A ball bearing in the front flange of a servo motor has to be held in its seat from behind. Design the piece that does it.

Datum is the bearing's rear face. The outer ring is 35 mm across and stands 0.15 mm proud of the flange, whose flat rear face lies round it. The inner ring, up to 23 mm across, turns at 6000 rpm and must stay free, as must the 21 mm shaft behind it. Three M4 screws come through the flange from the front, on a 43 mm circle at 120°, and end 5 mm behind the datum. They are tightened to 2 N m while shaft and flange are still outside the housing. The rotor begins 30 mm behind the datum, so fingers can reach the piece from the side; once the housing is on, nobody can. There is room for 80 mm across and 12 mm of depth before the winding. The inside is dry. Make it for 3,000 motors a year.

The screws arrive from the front. Loose nuts would have to be held one by one in the gap before the rotor, so the piece carries the threads itself, and a hand at its rim lines it up for the first screw. A flat steel ring does that: laser-cut from 5 mm S355, then tapped. Five millimetres gives seven turns of M4 thread and ends level with the screw tips. A stamping die would not pay for one simple ring at 3,000 a year.

The bore is 30 mm. It covers the outer 2.5 mm of the bearing's outer ring and leaves 3.5 mm round the inner one. The outside is 53 mm, which keeps 3 mm of steel beyond each thread.

Because the bearing stands 0.15 mm proud, the plate touches it before it can touch the flange, so the screws' pull goes into the ring.

The part in OpenSCAD (millimetres):

```openscad
// Bearing retainer.

$fn = 96;

hub_screw_pcd = 43;
three = [90, 210, 330];
retainer_d = 53;
retainer_bore = 30;
retainer_t = 5;
screw_hole_d = 4;  // M4

eps = 0.01;

module circle_of(pcd, angles) {
    for (a = angles)
        rotate([0, 0, a])
            translate([pcd / 2, 0, 0])
                children();
}

difference() {
    cylinder(d = retainer_d, h = retainer_t);
    translate([0, 0, -eps])
        cylinder(d = retainer_bore, h = retainer_t + 2 * eps);
    circle_of(hub_screw_pcd, three)
        translate([0, 0, -eps])
            cylinder(d = screw_hole_d, h = retainer_t + 2 * eps);
}
```
